- Seals the lid of a small gear housing against spray and jets of water, IP65.
- Datum: the steering axis; x to the side, y forward.
- The lid and the housing's rim share an outline of 82 x 121 mm, from y = -81 to +40, with 8 mm corners.
- The opening inside the rim is 75 mm wide and runs from y = -77 to +36. Its corners are cut off by 14 mm to make room for the screws.
- Four M3 screws, at x = 34.5 to either side and y = +33 and -74. Round each, a solid stop of 5.6 mm diameter sets the gap between lid and rim at 2 mm.
- The lid is printed, so it bends easily and isn't quite flat.
- Opened now and then for service. Salt spray, sun, some grease.
- 60 a year.

A printed lid held by four small screws can't press hard, and its face isn't true. A solid rubber sheet would bow it between the screws. I use closed-cell neoprene sponge, which needs little force, follows an uneven face and stands sun, salt water and some grease. EPDM sponge stands the weather too, but mineral grease swells and softens it.

The sheet is 3 mm thick. In the 2 mm gap it is squeezed by a third, and the stops keep it from being crushed further. They are printed with the lid, in nylon, and have a 3.4 mm hole for the screw, which leaves a ring of 15.6 mm². It yields at about 0.7 kN, which an M3 screw reaches at some 0.4 N m. So the screws are tightened to 0.2 N m: that puts about 330 N, or 21 MPa, on each stop, and is ample for the sponge.

The gasket covers the whole rim. That makes a band of 3.5 mm at the sides and 4 mm at the ends, wider at the corners. The four holes are 5.8 mm, so they slip over the stops and also hold the gasket in place while the lid goes on. At least 2.7 mm of sponge remains between each hole and the opening, so water that comes down a screw stays outside.

The shape is flat and the number small, so a water jet cuts it without a die. A laser won't do, since neoprene contains chlorine and gives off poisonous, corrosive fumes when it burns.

The model, in FreeCAD:

```python
"""Steering gasket."""

import math
import FreeCAD as App
import Part
from FreeCAD import Vector

GASKET = 3
LID_STOP = 5.6
BLOCK_HALF, BLOCK_FRONT, BLOCK_BACK, BLOCK_R = 41, 40.5, -81.5, 9
ROOM_HALF, ROOM_FRONT, ROOM_BACK, ROOM_CUT, ROOM_R = 37.5, 36, -77, 14, 10
LID_SCREWS = [(sx * 34.5, y) for sx in (1, -1) for y in (ROOM_FRONT - 3, ROOM_BACK + 3)]


def outline(rows):
    """The face inside rows (u, v, corner radius)."""
    points, edges, count = [Vector(r[0], r[1], 0) for r in rows], [], len(rows)
    corners = []
    for k, (p, row) in enumerate(zip(points, rows)):
        radius = row[2]
        a, b = (points[k - 1] - p).normalize(), (points[(k + 1) % count] - p).normalize()
        half = a.getAngle(b) / 2
        reach = radius / math.tan(half)
        corners.append((p + a * reach, p + (a + b).normalize() * (radius * (1 / math.sin(half) - 1)), p + b * reach))
    for k, (start, middle, end) in enumerate(corners):
        edges.append(Part.Arc(start, middle, end).toShape())
        edges.append(Part.LineSegment(end, corners[(k + 1) % count][0]).toShape())
    return Part.Face(Part.Wire(edges))


def both_sides(rows):
    """An outline from its starboard half."""
    return rows + [(-r[0], *r[1:]) for r in rows[::-1] if r[0]]


def rounded(x0, x1, y0, y1, radius):
    return [(x0, y0, radius), (x1, y0, radius), (x1, y1, radius), (x0, y1, radius)]


def slab(rows, low, high):
    face = outline(rows)
    face.translate(Vector(0, 0, low))
    return face.extrude(Vector(0, 0, high - low))


BLOCK_OUTLINE = rounded(-BLOCK_HALF, BLOCK_HALF, BLOCK_BACK + 0.5, BLOCK_FRONT - 0.5, BLOCK_R - 1)
GEAR_ROOM = both_sides([(ROOM_HALF - ROOM_CUT, ROOM_BACK, ROOM_R), (ROOM_HALF, ROOM_BACK + ROOM_CUT, ROOM_R), (ROOM_HALF, ROOM_FRONT - ROOM_CUT, ROOM_R), (ROOM_HALF - ROOM_CUT, ROOM_FRONT, ROOM_R)])

part = slab(BLOCK_OUTLINE, 0, GASKET)
part = part.cut(slab(GEAR_ROOM, 0, GASKET))
for x, y in LID_SCREWS:
    part = part.cut(Part.makeCylinder((LID_STOP + 0.2) / 2, GASKET, Vector(x, y, 0)))

result = part
Part.show(result)
```
